- Link between a robot's shoulder and elbow, whose parallel axes are 630 mm apart. Both reducers are on the same side.
- Datum: the shoulder reducer's output face; depths run towards the reducers.
- Shoulder output: 140 mm across, nine M12 on a 96 mm circle. Its fixed case is 158 mm across from depth 7, and 189 mm from depth 30 to 55, where the shoulder's wall starts. The heads of its M8 screws, on a 175 mm circle, rise to depth 22.
- Elbow output: at depth 20, 118 mm across, six M10 on a 92 mm circle. The elbow's barrel starts at depth 27.
- Stops: 40 mm buffers, at radius 124 mm and depth 9 to 33 on the shoulder, and at radius 107 mm and depth 23 to 47 on the elbow. At contact their centres stand 16.9° and 18.5° from the arm's centreline. Their posts' heads, 28 mm across, stand 2 mm nearer the arm.
- Zero marks: with both joints at zero, a 3 mm slot on each neighbour stands on the arm's centreline, between the axes: at radius 104 to 108 mm from depth 54 on the shoulder, and at radius 91 to 95 mm from depth 42 on the elbow.
- A 34 mm conduit runs along the side away from the reducers, in two saddles with M5 holes 54 mm apart.
- Peak shoulder torque 1830 Nm; the elbow's weight also twists the arm. A crash at full speed puts about 60 kN on a shoulder buffer.
- Coolant mist; 400 a year.

Bending and twist together call for a closed section, so this is a hollow beam, sand-cast in ductile iron round one core. The walls are 7 mm, and the beam is 63 mm thick and narrows to 120 mm at the waist. With bevelled edges the section modulus there is about 60 cm³. Even the full peak torque gives only 1830 Nm / 60 cm³ = 30 MPa. A crash is worse: 60 kN on the shoulder's lug, 119 mm from the axis, gives up to 7.1 kNm, and 7.1 kNm / 60 cm³ = 119 MPa. That is about half the 250 MPa at which the common soft grades of ductile iron yield.

The beam leans 2° towards the elbow, because that output face lies 20 mm nearer the reducers. Each hub has an 18 mm floor for the output screws, reached through a covered opening on the other side. A 5 mm deep recess centres it on the reducer.

At the shoulder a skirt of 193 mm bore surrounds the reducer's case, 2 mm clear. Cast lugs, 32 and 28 mm wide, meet the buffers at the stated angles. Two machined pads carry the saddles.

Between the hubs, the wall on the reducers' side has no opening. Nothing needs to pass there, and even a small slot would let coolant mist into the hollow, which has no drain.

CAD program (CadQuery, mm):

```python
"""Upper arm. The shoulder reducer's output face, the datum, is at y = 145, and depths run toward -y; z runs from the shoulder's axis to the elbow's."""

import math
import cadquery as cq

UPPER_ARM = 630
DRAFT = 1.2
STOCK = 2.5  # on the machined faces of castings
LEAD_IN = 0.5
NOTCH, NOTCH_DEEP, NOTCH_LONG = 3, 2, 8  # zero marks: at zero, a 3 mm gauge lies in a notch on each side of the joint
CLEAR = {10: 11, 12: 13.5}
JIG_DRILL_POINT = 118
FAR = (0, 1, 0)
NEAR = (0, -1, 0)

# Two-stage cycloidal reducers. z = 0 is the seat of the case, the carrier looks to +z.
CYCLOID_100 = {"carrier": 140, "face": 55, "carrier_pcd": 96, "carrier_screw": 12, "carrier_screws": 9}
CYCLOID_42 = {"carrier": 118, "face": 40, "carrier_pcd": 92, "carrier_screw": 10, "carrier_screws": 6}
CARRIER_PILOT = 5
SEAT_2 = 90
ARM_HUBS, ARM_WAIST, ARM_WAIST_AT, ARM_SWEEP = (103, 83), 60, 360, 1250
ARM_NEAR, ARM_FAR, ARM_PARTING, ARM_CRANK, ARM_BEVEL, ARM_WALL = 145, 208, 166, 2, 12, 7
SKIRT_FACE, SKIRT_BORE, SKIRT_FLOOR, SKIRT_STEP = 93, 193, 127, 164
HUB_THICK, HUB_OPENING, HUB_COVER_D, HUB_COVER_PCD, HUB_COVER_Y, PLUG_BOSS = 18, 118, 140, 129, (203, 181), 22
LUG_2, LUG_2_TOP = (16, 98, 140), 120  # half width, from, to
LUG_3, LUG_3_TOP, LUG_BLEND = (14, 89, 118), 105, 3
SADDLES, SADDLE_HOLES = ((225, 203), (430, 196)), 54  # along the arm, face
SEAT_3 = 85


def tangents(circles):
    """Where a band that is laid anticlockwise round (x, y, r) circles meets and leaves each; a negative r presses from outside."""
    normals = []
    for (x0, y0, r0), (x1, y1, r1) in zip(circles, [*circles[1:], circles[0]]):
        normals.append(math.atan2(y1 - y0, x1 - x0) - math.acos((r0 - r1) / math.hypot(x1 - x0, y1 - y0)))
    bends = []
    for k, (x, y, r) in enumerate(circles):
        first = normals[k - 1]
        sweep = (normals[k] - first) % math.tau - (math.tau if r < 0 else 0)
        bends.append([(x + r * math.cos(first + sweep * t), y + r * math.sin(first + sweep * t)) for t in (0, 0.5, 1)])
    return bends


def wrap(at, circles, grow=0.0):
    """The outline of that band on a workplane, grown all round."""
    bends = tangents([(x, y, r + grow) for x, y, r in circles])
    band = at.moveTo(*bends[0][0])
    for (_, middle, end), following in zip(bends, [*bends[1:], bends[0]]):
        band = band.threePointArc(middle, end).lineTo(*following[0])
    return band.close()


def oblong(width, height, r):
    return cq.Sketch().rect(width, height).vertices().fillet(r)


def side(y, z=0):
    """The x-z workplane at y; it looks toward -y."""
    return cq.Workplane("XZ", origin=(0, y, z))


def far_side(y, z=0):
    """The workplane at y that looks toward +y."""
    return cq.Workplane(cq.Plane(origin=(0, y, z), xDir=(1, 0, 0), normal=FAR))


def turn(profile, y, z):
    """Revolves (radius, depth) corners about a joint's axis; depths run toward +y."""
    return cq.Workplane("XY", origin=(0, y, z)).polyline(profile).close().revolve(360, (0, 0, 0), (0, 1, 0))


def bore(y, z, d, depth):
    """A machined bore in from a near face, with its lead-in."""
    return turn([(0, 0), (d / 2 + LEAD_IN, 0), (d / 2, LEAD_IN), (d / 2, depth), (0, depth)], y, z)


def notch(at, length=NOTCH_LONG, deep=NOTCH_DEEP):
    """A zero mark, down from a rim."""
    inner, outer = NOTCH / 2 - deep, NOTCH
    return cq.Workplane(at).center((inner + outer) / 2, 0).slot2D(outer - inner + NOTCH, NOTCH).extrude(-length)


ARM_PLAN = ((0, 0, ARM_HUBS[0]), (ARM_WAIST + ARM_SWEEP, ARM_WAIST_AT, -ARM_SWEEP), (0, UPPER_ARM, ARM_HUBS[1]), (-ARM_WAIST - ARM_SWEEP, ARM_WAIST_AT, -ARM_SWEEP))
ARM_ENDS = ((SEAT_2, 0, CYCLOID_100), (SEAT_3, UPPER_ARM, CYCLOID_42))
# Faces of the hubs: y, z
HUB_MOUTHS = [(seat + unit["face"] - CARRIER_PILOT, z) for seat, z, unit in ARM_ENDS]
HUB_FLOORS = [(seat + unit["face"] + HUB_THICK, z) for seat, z, unit in ARM_ENDS]
HUB_COVERS = list(zip(HUB_COVER_Y, (0, UPPER_ARM)))
# Rims of the joints, with x pointing outward
NOTCH_2_ARM = cq.Plane(origin=(0, SKIRT_FACE, ARM_HUBS[0] - 2), xDir=(0, 0, 1), normal=NEAR)
NOTCH_3_ARM = cq.Plane(origin=(0, LUG_3_TOP, UPPER_ARM - LUG_3[2]), xDir=(0, 0, -1), normal=NEAR)
NOTCH_3_SIZE = NOTCH_DEEP, LUG_3[2] - LUG_3[1] + 1  # a groove along the lug


def arm_beam(inset):
    """The waisted beam with bevelled edges, cranked toward the elbow."""
    half = wrap(side(ARM_PARTING), ARM_PLAN, -inset).extrude(60, taper=DRAFT)
    beam = half.union(half.mirror("XZ", (0, ARM_PARTING, 0)))
    near, far, slope = ARM_NEAR + inset, ARM_FAR - inset, math.tan(math.radians(ARM_CRANK))
    low, high = -200, UPPER_ARM + 200
    slab = (
        cq.Workplane("YZ")
        .polyline([(near - low * slope, low), (far - low * slope, low), (far - high * slope, high), (near - high * slope, high)])
        .close()
        .extrude(200, both=True)
    )
    return beam.intersect(slab).faces("%PLANE").edges().chamfer(ARM_BEVEL - 0.6 * inset)


def upper_arm_outside():
    arm = arm_beam(0)
    # Lugs, which line up with the zero marks and meet the buffers
    half, start, end = LUG_2
    lug = side(ARM_NEAR + 2, (start + end) / 2).placeSketch(oblong(2 * half, end - start, 4)).extrude(ARM_NEAR + 2 - LUG_2_TOP, taper=2)
    root = cq.selectors.BoxSelector((-half - 1, ARM_NEAR - 7, start - 1), (half + 1, ARM_NEAR - 1, end + 1))
    arm = arm.union(lug).edges(root).fillet(LUG_BLEND)

    half, start, end = LUG_3[0], UPPER_ARM - LUG_3[2], UPPER_ARM - LUG_3[1]
    lug = side(ARM_NEAR - 14, (start + end) / 2).placeSketch(oblong(2 * half, end - start, 4)).extrude(ARM_NEAR - 14 - LUG_3_TOP, taper=2)
    root = cq.selectors.BoxSelector((-half - 1, ARM_NEAR - 21, start - 1), (half + 1, ARM_NEAR - 16, end + 1))
    arm = arm.union(lug).edges(root).fillet(LUG_BLEND)

    arm = arm.union(side(ARM_PARTING - 3).circle(ARM_HUBS[0] - 0.5).extrude(ARM_PARTING - 3 - SKIRT_FACE + STOCK, taper=DRAFT))
    arm = arm.union(side(ARM_NEAR, UPPER_ARM).circle(ARM_HUBS[1] - 1.5).extrude(ARM_NEAR - HUB_MOUTHS[1][0] + STOCK, taper=DRAFT))
    for z, y in SADDLES:
        saddle = far_side(y - 6, z).placeSketch(oblong(72, 24, 6)).extrude(6 + STOCK, taper=10)
        root = cq.selectors.BoxSelector((-37, y - 5, z - 13), (37, y - 2, z + 13))
        arm = arm.union(saddle).edges(root).fillet(3)
    for d, floor in ((SKIRT_BORE, SKIRT_FLOOR), (SKIRT_STEP, HUB_MOUTHS[0][0])):
        arm = arm.cut(far_side(SKIRT_FACE - STOCK).circle(d / 2 - STOCK).extrude(floor - SKIRT_FACE, taper=1.5))
    return arm


def upper_arm_core():
    """The beam is hollow from hub to hub"""
    core = arm_beam(ARM_WALL)
    for (y, z), r in zip(HUB_FLOORS, ARM_HUBS):
        core = core.cut(far_side(y + STOCK, z).circle(r - 3).extrude(-50))
    for (floor, z), (cover, _) in zip(HUB_FLOORS, HUB_COVERS):
        core = core.cut(far_side(cover - 8, z).circle(HUB_COVER_D / 2 + 2).extrude(20))
        core = core.union(far_side(floor + STOCK, z).circle(HUB_OPENING / 2).extrude(cover - floor + 8))
    return core


def make_upper_arm():
    arm = upper_arm_outside().cut(upper_arm_core())
    # Reducer side
    arm = arm.cut(side(SKIRT_FACE).circle(ARM_HUBS[0] + 5).extrude(2 * STOCK))
    arm = arm.cut(bore(SKIRT_FACE, 0, SKIRT_BORE, SKIRT_FLOOR - SKIRT_FACE))
    arm = arm.cut(far_side(SKIRT_FACE).circle(SKIRT_STEP / 2).extrude(HUB_MOUTHS[0][0] - SKIRT_FACE))
    arm = arm.cut(side(*HUB_MOUTHS[1]).circle(ARM_HUBS[1]).extrude(5))
    for (y, z), (_, _, unit) in zip(HUB_MOUTHS, ARM_ENDS):
        arm = arm.cut(bore(y, z, unit["carrier"], CARRIER_PILOT))
    arm = arm.cut(notch(NOTCH_2_ARM)).cut(notch(NOTCH_3_ARM, *NOTCH_3_SIZE))
    # Cover side
    for floor, cover in zip(HUB_FLOORS, HUB_COVERS):
        arm = arm.cut(far_side(*cover).circle((HUB_COVER_D + 1) / 2).extrude(10))
        arm = arm.cut(far_side(*floor).circle(HUB_OPENING / 2 - 1).extrude(5))
    for y, z in HUB_FLOORS:
        arm = arm.union(far_side(y + STOCK, z).circle(PLUG_BOSS / 2).extrude(-2 * STOCK))
    for z, y in SADDLES:
        arm = arm.cut(far_side(y, z).rect(80, 28).extrude(5))
    # Threads are drawn at their major diameter
    for (y, z), (_, _, unit) in zip(HUB_FLOORS, ARM_ENDS):
        screws = far_side(y, z).polarArray(unit["carrier_pcd"] / 2, 90, 360, unit["carrier_screws"])
        arm = arm.cut(screws.circle(CLEAR[unit["carrier_screw"]] / 2).extrude(-HUB_THICK))
        arm = arm.cut(far_side(y + STOCK, z).circle(10 / 2).extrude(-(HUB_THICK + CARRIER_PILOT + 2 * STOCK)))
    for cover in HUB_COVERS:
        arm = arm.cut(far_side(*cover).polarArray(HUB_COVER_PCD / 2, 45, 360, 4).circle(4 / 2).extrude(-9))
    for z, y in SADDLES:
        arm = arm.cut(far_side(y, z).pushPoints([(-SADDLE_HOLES / 2, 0), (SADDLE_HOLES / 2, 0)]).circle(5 / 2).extrude(-12))
    r, depth = CLEAR[12] / 2, 5  # for the fixture's screw heads
    for y, z in HUB_MOUTHS:
        tip = depth + r / math.tan(math.radians(JIG_DRILL_POINT / 2))
        arm = arm.cut(turn([(0, 0), (r, 0), (r, depth), (0, tip)], y + CARRIER_PILOT, z))
    return arm


result = make_upper_arm()
```
